This part holds a brake solenoid over the toothed wheel of a robot joint. Datum: the motor axis, with angles from the joint's port.

It lies on the end of the motor's carrier, a rim of 80 outside and 66 inside. The rim has three M3 threads at radius 36, at 90°, 210° and 330°, which also take the standoffs of the boards above. The rotor's hub and its snap ring, up to Ø43.1, turn in the middle. A magnetic encoder ring runs 1.6 mm above a plane 3 mm over the rim.

The solenoid has an M10 x 0.75 nose 3 mm long. Its 5 mm pin must come down at radius 30, at 235°, and takes 133 N sideways, as a blow. In the tightest joint three motor leads, 6.6 wide together, pass at radius 38.3, at 165°.

300 a year, three in each robot.

A flat disc does all of this, so it is laser cut, and only the solenoid's hole is then tapped.

The thickness is 3, the length of the solenoid's nose. That gives the M10 x 0.75 thread four turns. They take a sideways blow, which is why I use steel and not aluminium. With a magnetic encoder ring 1.6 above, the steel should not be magnetic: hence 304.

The outside is 80, flush with the carrier. The middle hole is 45, so the snap ring has nearly 1 all round, and 2.5 of metal remains between this hole and the solenoid's. Three holes of 3.4 at radius 36 let the standoffs' studs through, which clamp the plate on the rim.

A notch 10 wide, cut in to radius 36 at 165°, gives the leads their way without threading them through a hole.

The model, in CadQuery:

```python
"""Arm brake plate."""

import math
import cadquery as cq

CLEARANCE = {2.5: 2.9, 3: 3.4, 4: 4.5, 5: 5.5, 6: 6.6, 8: 9}
POST_ANGLES = (90, 210, 330)
BRAKE_ANGLE = 235
MOTOR_ANGLE = 165
NOTCH_DEPTH = 4
SOLENOID_NOSE = 10
BRAKE_PLATE_T = 3
HUB_D = 43
BRAKE_R = 30
POST_R = 36
POST_M = 3
BOARD_D = 80
LEAD_SLOT = 10


def polar(r, angle):
    return r * math.cos(math.radians(angle)), r * math.sin(math.radians(angle))


def notch(angle, r, width, corner):
    """An opening from a radius outward."""
    return (
        cq.Workplane("XY")
        .box(2 * NOTCH_DEPTH, width, BRAKE_PLATE_T, centered=(False, True, False))
        .edges("|Z and <X")
        .fillet(corner)
        .translate((r, 0, 0))
        .rotate((0, 0, 0), (0, 0, 1), angle)
    )


result = (
    cq.Workplane("XY")
    .circle(BOARD_D / 2)
    .circle((HUB_D + 2) / 2)
    .extrude(BRAKE_PLATE_T)
    .cut(
        cq.Workplane("XY")
        .pushPoints([polar(POST_R, a) for a in POST_ANGLES])
        .circle(CLEARANCE[POST_M] / 2)
        .extrude(BRAKE_PLATE_T)
    )
    .cut(notch(MOTOR_ANGLE, BOARD_D / 2 - NOTCH_DEPTH, LEAD_SLOT, 1.5))
    .cut(
        cq.Workplane("XY")
        .pushPoints([polar(BRAKE_R, BRAKE_ANGLE)])
        .circle(SOLENOID_NOSE / 2)
        .extrude(BRAKE_PLATE_T)
    )
)
```
